The drive and wiring on a welder's carriage need a cover over top and front against spatter and hands. Two 12 mm end plates, 630 mm apart outside and 364 mm deep, have M5 threads in their front edges, 144 and 269 mm below their tops. Measured from the left end and the front edge, a 35 mm post rises at 380/50 mm; its 48 mm collar rests 150 N on the cover. Cables and hoses need 30 mm openings at 60/52, 140/37, 460/27 and 560/232. On the front, a 5 kg control box hangs on six M5 screws (three columns 178 mm apart, two rows 180 mm apart), centred 425 mm from the left and 114 mm below the plates' tops, with a 52 mm cable opening 110 mm left of that centre. A flat bundle needs 110 × 16 mm at 75 mm from the left, 166 mm down. The front is covered for at least 300 mm. Yearly need: 20.

One sheet covers both top and front, so the bend between them stiffens the sheet where feeder and control box load it. The end plates close the sides, and the hood needs no flanges there.

It is 3 mm DC01, cut flat with all openings by laser and bent twice. The front hangs down 307 mm from the top face. An 18 mm lip at the rear stiffens the long free edge. Between front and lip the hood measures 366 mm, 2 mm more than the end plates' depth. At 364 mm, bending tolerance and paint could keep it from going on. The screws draw the front against the end plates, so the play lies at the lip.

The post's hole is 39 mm. It clears the post by 2 mm and leaves the 48 mm collar a ring 4.5 mm wide to rest on. The front bend is only 50 mm away and stiffens the sheet there.

The control box screws to six pressed-in M5 nuts. Their 6.4 mm seats are reamed after cutting, because the sheet flows into the nuts' grooves and holds them only if the hole is close. Four 5.5 mm holes take the screws into the end plates. The skirt's lower edge runs straight from end to end, so that the front covers 307 mm everywhere. A half-round notch of 20 mm radius for a cable would leave only 287 mm there, 13 mm less than asked, and all cables have their openings higher up.

The model, in OpenSCAD:

```openscad
/*
Hood. Drawn lying on its top: the origin is on the top's outer face, midway between the end plates and midway along their depth, Z runs down into the carriage and Y to the front.

The places below are in the machine's coordinates, where the end plates' left end is at X -1460, their front edge at Y 98 and their tops at Z 1634.
*/

$fn = 96;
eps = 0.01;

PLATE = 12;
CARRIAGE_X = [-1460, -830];
CARRIAGE_Y = [98, 462];
SKIRT_Z = 1330;
HOOD_Z = 1634;
HOOD_T = 3;
CONSOLE_AT = [-1035, 1520];
CONSOLE_POSTS = [178, 90];
HOOD_LIP = 18;
HOOD_PLAY = 2;  // between the end plates' rear edges and the lip
HOSE_GUIDE_AT = [-1400, 150];
HOOD_WAYS = [[-1320, 135], [-1000, 125], [-900, 330]];
HOOD_SLOT = [-1385, 1468];
HOOD_WAY_D = 30;
HOOD_SLOT_SIZE = [110, 16];
CONSOLE_WAY_X = -110;
CONSOLE_WAY_D = 52;
POST_AT = [-1080, 148];
POST_D = 35;
CLEAR_5 = 5.5;
CLINCH_5 = 6.4;

function span(ends) = ends[1] - ends[0];
function middle(ends) = (ends[0] + ends[1]) / 2;

function arc(centre, r, from, to, steps = 24) =
    [for (k = [0:steps]) let (a = from + (to - from) * k / steps) centre + r * [cos(a), sin(a)]];

PILLARS = [for (i = [-1:1], s = [-1, 1]) [i * CONSOLE_POSTS[0], s * CONSOLE_POSTS[1]]];
HOOD_SCREW_X = [CARRIAGE_X[0] + PLATE / 2, CARRIAGE_X[1] - PLATE / 2];
HOOD_FRONT_Z = [1365, 1490];
HOOD_TOP = HOOD_Z + HOOD_T;

half = span(CARRIAGE_Y) / 2 + HOOD_T;

module on_front(points) {
    for (p = points)
        translate([p[0] - middle(CARRIAGE_X), half, HOOD_TOP - p[1]])
            rotate([90, 0, 0])
                children();
}

module on_top(points) {
    for (p = points)
        translate([p[0] - middle(CARRIAGE_X), middle(CARRIAGE_Y) - p[1], 0])
            children();
}

// A hole through the sheet, which lies on z = 0.
module hole(d) {
    translate([0, 0, -eps])
        cylinder(d = d, h = HOOD_T + 2 * eps);
}

// The folded sheet, bent at an inside radius of its thickness.
module sheet() {
    t = HOOD_T;
    rear = -half - HOOD_PLAY;  // the front lies against the end plates, all the play is at the rear
    skirt = HOOD_TOP - SKIRT_Z;
    rear_bend = [rear + 2 * t, 2 * t];
    front_bend = [half - 2 * t, 2 * t];

    rotate([90, 0, 90])
        linear_extrude(span(CARRIAGE_X), center = true)
            polygon(concat(
                [[rear, HOOD_LIP]],
                arc(rear_bend, 2 * t, 180, 270),
                arc(front_bend, 2 * t, 270, 360),
                [[half, skirt], [half - t, skirt]],
                arc(front_bend, t, 360, 270),
                arc(rear_bend, t, 270, 180),
                [[rear + t, HOOD_LIP]]
            ));
}

difference() {
    sheet();
    on_front([for (x = HOOD_SCREW_X, z = HOOD_FRONT_Z) [x, z]]) hole(CLEAR_5);
    on_front([for (p = PILLARS) CONSOLE_AT + p]) hole(CLINCH_5);
    on_front([CONSOLE_AT + [CONSOLE_WAY_X, 0]]) hole(CONSOLE_WAY_D);
    on_front([HOOD_SLOT])
        translate([0, 0, HOOD_T / 2])
            cube([HOOD_SLOT_SIZE[0], HOOD_SLOT_SIZE[1], HOOD_T + 2 * eps], center = true);
    on_top([POST_AT]) hole(POST_D + 4);
    on_top(concat([HOSE_GUIDE_AT], HOOD_WAYS)) hole(HOOD_WAY_D);
}
```
